- Left wall of a small walking robot's torso. It carries the left arm; the robot often falls. 100 a year.
- Datum: middle of the floor's top face; x left, y back, z up, in mm.
- Floor, below z 0: M2 screws at x 49.5, y ±31. Roof, above z 114.5: M2 at x 40.5, y ±29. The arm's leads pass the roof in a rubber grommet at x 35.7, y 0; its flange, 14 across, hangs 2.3 below the roof, and the wall must clear it.
- Inner frames with tapped M2 holes bear at x 54, at (y, z) = (-15, 35.2), (4, 35.2), (22, 35.2), (-20.5, 60.2), (8, 60.2).
- Back panel: M2 at y 32, z 9 and 108.3. Front door: M3 thumb screw at y -25, z 7.
- Shoulder disc, 38 across: centred on the outer face at (50.1, 0, 96.5), axis rising 10° outward, six M2 on a 31 circle. Four more screws, on a 15 circle, go through it from inside the torso.
- Shoulder torque: 0.9 N m.
- Five flat servo leads leave near z 10. The PC's cooling air leaves here too.

The wall joins a floor, a roof and a shoulder that leans 10°, so one bent sheet does it: 1.5 mm aluminium, laser cut, with a flange at each end and a 10° bend at z 66. At 100 a year it needs no tool of its own.

M2 threads are tapped in the sheet, 1.5 / 0.4 = 3.75 pitches. At 0.9 N m the six disc screws carry 0.9 / 0.0155 / 6 = 10 N each. The thumb screw is undone at every battery change, so its hole is 4.2 mm, for a steel clinch nut.

A 21 mm window inside the disc's screw circle lets a driver reach the four inner screws. Four slots of 42 x 6 mm give about 980 mm² for the air. The leads pass a rounded window of 29 x 6.5 mm below them. A 26 mm slot and small holes interrupt the 10° bend.

CAD program (build123d, mm):

```python
"""Torso side."""

import functools
import math
from build123d import *

SHEET = 1.5
SETBACK = 2 * SHEET
PIP_IN = 2.5  # relief holes, from the ends of a bend
M2 = 2
M2_CLEAR = 2.2
CLINCH_HOLE = 4.2
TORSO_HALF, TORSO_DEEP, TORSO_KINK, TORSO_H, TORSO_LEAN = 55.5, 35, 66, 114.5, 10
INNER_HALF = TORSO_HALF - SHEET
SLOPE = (TORSO_H - TORSO_KINK) / math.cos(math.radians(TORSO_LEAN))
TOP_HALF = TORSO_HALF - SLOPE * math.sin(math.radians(TORSO_LEAN))
VENT, VENT_Z, VENT_PITCH, VENTS, KINK_SLOT = (42, 6), 18.5, 11.5, 4, 26
SIDE_PIP_Y, SIDE_PIP_UP = 27, 12  # small holes in the kink, and up the slope from it
LEG_WINDOW = (29, 6.5, 9.8)
SIDE_FOOT, SIDE_HEAD = 45.5, 37.5  # inner edges of the flanges
FLOOR_SCREWS = [(49.5, y) for y in (-31, 31)]
TOP_SCREWS = [(40.5, -29), (40.5, 29)]  # the door hangs on the heads of the front pair
LOWER_ROW = 35.2
UPPER_ROW = 60.2
SHELF_SCREWS, CRADLE_LUG_SCREW = [(-15, LOWER_ROW), (4, LOWER_ROW)], (-20.5, UPPER_ROW)
TRAY_LUG_SCREWS = [(22, LOWER_ROW), (8, UPPER_ROW)]
SIDE_SCREWS = [*SHELF_SCREWS, CRADLE_LUG_SCREW, *TRAY_LUG_SCREWS]
SHOULDER_UP = 31
DISC_CIRCLE = 15.5
DISC_SCREWS = 6
HORN_WINDOW = 21
PANEL_SCREW_Y = 32
PANEL_SCREW_Z = 9
PANEL_SCREW_UP = 43
KNOB_AT = (-25, 7)
LEAD_GROMMET = (10, 7, 14, 1.5, 2)  # hole, bore, flange, groove and flange's thickness
ARM_LEAD_HOLE = (35.7, 0)


def beside(x):
    """Sketch plane in y and z; it extrudes toward +x."""
    return Plane.YZ.offset(x)


def level(z):
    return Plane.XY.offset(z)


def polar(radius, angle):
    return radius * math.cos(math.radians(angle)), radius * math.sin(math.radians(angle))


def whole(half):
    """A symmetric outline from its right half."""
    return half + [(-p[0], *p[1:]) for p in reversed(half) if p[0]]


def outline(points):
    """A face inside the points; a third number rounds that corner."""
    spots, rounds = [Vector(p[0], p[1]) for p in points], []
    for k, (point, here) in enumerate(zip(points, spots)):
        if len(point) == 2:
            rounds.append((here,))
            continue
        back, on = (spots[k - 1] - here).normalized(), (spots[(k + 1) % len(spots)] - here).normalized()
        half = math.acos(back.dot(on)) / 2
        reach, rise = point[2] / math.tan(half), point[2] / math.sin(half) - point[2]
        rounds.append((here + back * reach, here + (back + on).normalized() * rise, here + on * reach))
    edges = []
    for this, following in zip(rounds, rounds[1:] + rounds[:1]):
        if len(this) == 3:
            edges.append(Edge.make_three_point_arc(*this))
        if (following[0] - this[-1]).length > 1e-6:
            edges.append(Edge.make_line(this[-1], following[0]))
    face = Face(Wire(edges))
    return face if face.normal_at().Z > 0 else -face


def ring(radius, count, start=0):
    return [polar(radius, start + 360 * k / count) for k in range(count)]


def holes(diameter, spots):
    with Locations(*spots):
        Circle(diameter / 2, mode=Mode.SUBTRACT)


def slot(centre, length, width):
    with Locations(centre):
        SlotOverall(length, width, mode=Mode.SUBTRACT)


def setback(angle, thick):
    return 2 * thick * math.tan(math.radians(angle / 2))


def bend(start, end, first, second, thick=SHEET, gaps=(), pips=True):
    """The bend between two walls that leave the outer corner start-end toward first and second.
    gaps: slots along it, measured from start; pips: a relief hole near each end, or at these places."""
    start, end, first, second = Vector(start), Vector(end), Vector(first).normalized(), Vector(second).normalized()
    along, length, angle = (end - start).normalized(), (end - start).length, 180 - first.get_angle(second)
    inward = (second - first * second.dot(first)).normalized()
    root = start + first * setback(angle, thick)
    axis = Axis(root + inward * 2 * thick, inward.cross(first))
    marks = [0, *(mark for gap in gaps for mark in gap), length]
    for a, b in zip(marks[::2], marks[1::2]):
        section = [root + along * a, root + along * b, root + along * b + inward * thick, root + along * a + inward * thick]
        revolve(Face(Wire.make_polygon(section)), axis, angle)
    if pips:
        outward = -(first + second).normalized()
        with Locations(*[Plane(axis.position + along * s + outward * 1.5 * thick, z_dir=outward) for s in ((PIP_IN, length - PIP_IN) if pips is True else pips)]):
            Cone(0.35 * thick, 0.7 * thick, 1.6 * thick, mode=Mode.SUBTRACT)


X, Y, Z = Vector(1, 0, 0), Vector(0, 1, 0), Vector(0, 0, 1)
SIDES = (1, -1)
piece = functools.cache


def slope(side=1, out=0):
    """The outer face of a side's leaning part: x runs along y, y up the slope from the kink."""
    kink = TORSO_KINK + out * math.tan(math.radians(TORSO_LEAN / 2))
    return Plane((side * (TORSO_HALF + out), 0, kink), side * Y, side * X).rotated((0, -side * TORSO_LEAN, 0))


@piece
def make_torso_side():
    """The left one."""
    upper, kink, head = slope(), setback(TORSO_LEAN, SHEET), setback(90 - TORSO_LEAN, SHEET)
    gaps = [(TORSO_DEEP + y - wide / 2, TORSO_DEEP + y + wide / 2) for y, wide in ((-SIDE_PIP_Y, SHEET), (0, KINK_SLOT), (SIDE_PIP_Y, SHEET))]
    with BuildPart() as side:
        with BuildSketch(beside(INNER_HALF)):
            add(outline(whole([(TORSO_DEEP, SETBACK), (TORSO_DEEP, TORSO_KINK - kink)])))
            for k in range(VENTS):
                slot((0, VENT_Z + k * VENT_PITCH), *VENT)
            with Locations((0, LEG_WINDOW[2])):
                RectangleRounded(*LEG_WINDOW[:2], 2.5, mode=Mode.SUBTRACT)
            with Locations((0, TORSO_KINK)):
                RectangleRounded(KINK_SLOT, 6, 1, mode=Mode.SUBTRACT)
            holes(SHEET, mirrored([(SIDE_PIP_Y, TORSO_KINK - kink)]))
            holes(M2_CLEAR, SIDE_SCREWS)
            holes(M2, [(PANEL_SCREW_Y, PANEL_SCREW_Z)])
            holes(CLINCH_HOLE, [KNOB_AT])
        extrude(amount=SHEET)
        with BuildSketch(upper):
            add(outline(whole([(TORSO_DEEP, kink), (TORSO_DEEP, SLOPE - head)])))
            with Locations((0, SHOULDER_UP)):
                holes(HORN_WINDOW, [(0, 0)])
                holes(M2, ring(DISC_CIRCLE, DISC_SCREWS))
            holes(M2, [(s * PANEL_SCREW_Y, PANEL_SCREW_UP) for s in SIDES])
            holes(SHEET, mirrored([(SIDE_PIP_Y, kink), (SIDE_PIP_Y, SIDE_PIP_UP)]))
        extrude(amount=-SHEET)
        for z, edge, flat, screws in ((0, SIDE_FOOT, TORSO_HALF - SETBACK, FLOOR_SCREWS), (TORSO_H - SHEET, SIDE_HEAD, TOP_HALF - head, TOP_SCREWS)):
            with BuildSketch(level(z)):
                add(outline([(flat, -TORSO_DEEP), (flat, TORSO_DEEP), (edge, TORSO_DEEP, 2), (edge, -TORSO_DEEP, 2)]))
                holes(M2, screws)
                if z:
                    holes(LEAD_GROMMET[2] + 0.6, [ARM_LEAD_HOLE])
            extrude(amount=SHEET)
        bend((TORSO_HALF, -TORSO_DEEP, 0), (TORSO_HALF, TORSO_DEEP, 0), -X, Z)
        bend((TORSO_HALF, -TORSO_DEEP, TORSO_KINK), (TORSO_HALF, TORSO_DEEP, TORSO_KINK), -Z, upper.y_dir, gaps=gaps, pips=False)
        bend((TOP_HALF, -TORSO_DEEP, TORSO_H), (TOP_HALF, TORSO_DEEP, TORSO_H), -upper.y_dir, -X)
    return side.part


def mirrored(spots):
    return [(s * x, y) for x, y in spots for s in SIDES]


result = make_torso_side()
```
